- Job: hold the lower hem of a pallet truck's front cover against the steel skirt below it. The cover lifts about 15 mm and then draws forward to come off; no fixing may show at the hem.
- Datum: the skirt's outer top edge.
- Skirt: 12 mm plate.
- Cover: 4.2 mm ABS. Its hem ends 1 mm above the skirt's edge. At the edge its inner face is 3.65 mm behind the skirt's outer face, and it leans back 6.5° going up.
- Behind the skirt is a steel eye, 6 mm thick, its top 4 mm below the edge. Its opening is 26 mm wide and reaches 15 mm back from the skirt's inner face.
- Load: part of the cover's weight, and the odd tug at the hem.
- Two per truck, 600 a year.

No screw may show, so the hook is glued inside the cover. ABS on ABS bonds well and expands alike. The shape is one profile of constant thickness, so at 600 a year it is cut from 20 mm sheet and needs no mould.

The glued face is 60 mm high and 20 wide, cut at 6.5° to lie flat on the cover. Its foot rests on the skirt's top edge and sets the cover's height: the hook is glued with its foot 1 mm below the hem, so the upper 59 mm of the face hold. Behind the skirt a finger 14 mm thick reaches 14 down, through the eye and 4 past it, so a lift of 15 frees it.

The finger has 0.5 mm of play to the skirt and 0.5 to the back of the eye, and 3 mm on each side for errors in placing cover and eye. Its tip is rounded by 4 mm to find the opening, and a 20 mm radius blends its back into the sloping upper part.

A router can't cut a sharp inner corner between foot and finger: a 6 mm cutter leaves a radius of 3 there, and the skirt's inner edge, 0.5 mm from the finger, would hold the foot about 1.3 mm up. So the profile has a slot 6 mm wide, run 3 mm into the finger right under the foot, and the foot is flat right up to the finger's front. The slot's round end is the cutter's own, and leaves the finger 11 mm thick there.

CAD program (CadQuery, mm):

```python
"""Cover hook."""

import math
import cadquery as cq

SKIRT_T = 12
HOOK_T = 20
HOOK_H = 60
HOOK_FACE = (3.65, 6.5)
HOOK_FINGER = (14, 14)
HOOK_PLAY = 0.5
CUTTER_D = 6  # the router's; it runs half its width into the finger under the foot, to clear the skirt's inner edge


def tan(degrees):
    return math.tan(math.radians(degrees))


(depth, lean), (width, length), front = HOOK_FACE, HOOK_FINGER, -SKIRT_T - HOOK_PLAY
top = -depth - HOOK_H * tan(lean)
hook = (
    cq.Workplane("XZ")
    .moveTo(-depth, 0)
    .lineTo(top, HOOK_H)
    .lineTo(top - 5, HOOK_H)
    .lineTo(front - width, 10)
    .lineTo(front - width, -length)
    .lineTo(front, -length)
    .lineTo(front, -CUTTER_D)
    .threePointArc((front - CUTTER_D / 2, -CUTTER_D / 2), (front, 0))
    .close()
    .extrude(HOOK_T / 2, both=True)
)
hook = hook.edges(cq.selectors.NearestToPointSelector((front - width, 0, 10))).fillet(20)
hook = hook.edges("|Y and <Z").fillet(4)

result = hook
```
